A prosthetic hand turns on its wrist and is locked by a sprung pin, which is this part. Distances run outward from the surface of the hand's index ring.
- The ring is 33 mm across and has radial holes of 2.6 mm, 1.8 mm deep.
- The fixed housing has one stepped bore in line with them: 5 mm diameter up to 3.9 mm, 3.9 mm up to 7.4 mm, then 2.55 mm to its outer face at 9.5 mm.
- A coil spring, 2.9 mm inside and 3.7 mm outside, rests on the step at 7.4 mm. It is 5.2 mm long when locked and pushes with 2.8 N.
- A pull knob with an M2 thread, 3.1 mm deep, goes on from outside; its foot rests on the housing.
- Pulled 1.7 mm, the part must leave the ring free.
- 2 N m on the hand must not shear or bend it.
- As the hand goes on, a ramp that starts 1.45 mm below the ring's surface pushes the part back.
- Yearly need: 100.

2 N m at about 16 mm radius is 125 N across the pin's nose. The part is round throughout, so it is turned from stainless 303, which needs no plating where it slides.

The nose is 2.5 mm in diameter and enters the ring by 1.3 mm. That leaves 0.4 mm of clearance when it is pulled, and the ramp still catches its tip. The load acts 1.15 mm in front of the head, which gives 125 x 1.15 / 1.53 = 94 MPa in bending.

The head, 4.95 mm across and 1.7 mm long, guides the pin in the 5 mm bore. The spring pushes on its back, and the bore's step stops it after 1.7 mm.

The 2.5 mm stem passes through the spring and ends flush with the housing, so the knob seats on its shoulder and on the housing together. After a 1 mm relief, 1.6 mm of M2 thread hold the knob.

CAD program (FreeCAD, mm):

```python
"""Detent plunger. z = 0 is the tip of its nose, 1.3 mm inside the ring's surface when locked; z runs outward.
CHEEK_REACH is the distance of the housing's outer face from the ring's axis."""

import FreeCAD as App
import Part
from FreeCAD import Vector

RING_D = 33
CHEEK_REACH = 26
PLUNGER_D = 2.5
PLUNGER_NOSE = 1.8
PLUNGER_HEAD_D = 4.95
PLUNGER_HEAD = 1.7
CLICK_DEPTH = 1.3
KNOB_THREAD, KNOB_SHANK, KNOB_RELIEF = 2, 2.6, 1


def spin(corners):
    """Revolves an outline (r, z) about z."""
    points = [Vector(r, 0, z) for r, z in corners]
    face = Part.Face(Part.makePolygon(points + points[:1]))
    return face.revolve(Vector(0, 0, 0), Vector(0, 0, 1), 360)


PLUNGER_TIP = RING_D / 2 - CLICK_DEPTH
PLUNGER_SHOULDER, PLUNGER_NECK = CHEEK_REACH - PLUNGER_TIP, KNOB_THREAD / 2 - 0.25
PLUNGER_LENGTH = PLUNGER_SHOULDER + KNOB_SHANK
PLUNGER_PROFILE = [(0, 0), (PLUNGER_D / 2 - 0.2, 0), (PLUNGER_D / 2, 0.2), (PLUNGER_D / 2, PLUNGER_NOSE), (PLUNGER_HEAD_D / 2, PLUNGER_NOSE), (PLUNGER_HEAD_D / 2, PLUNGER_NOSE + PLUNGER_HEAD),
                   (PLUNGER_D / 2, PLUNGER_NOSE + PLUNGER_HEAD), (PLUNGER_D / 2, PLUNGER_SHOULDER), (PLUNGER_NECK, PLUNGER_SHOULDER), (PLUNGER_NECK, PLUNGER_SHOULDER + KNOB_RELIEF),
                   (KNOB_THREAD / 2, PLUNGER_SHOULDER + KNOB_RELIEF), (KNOB_THREAD / 2, PLUNGER_LENGTH - 0.25), (PLUNGER_NECK, PLUNGER_LENGTH), (0, PLUNGER_LENGTH)]

plunger = spin(PLUNGER_PROFILE)

result = plunger
Part.show(result)
```
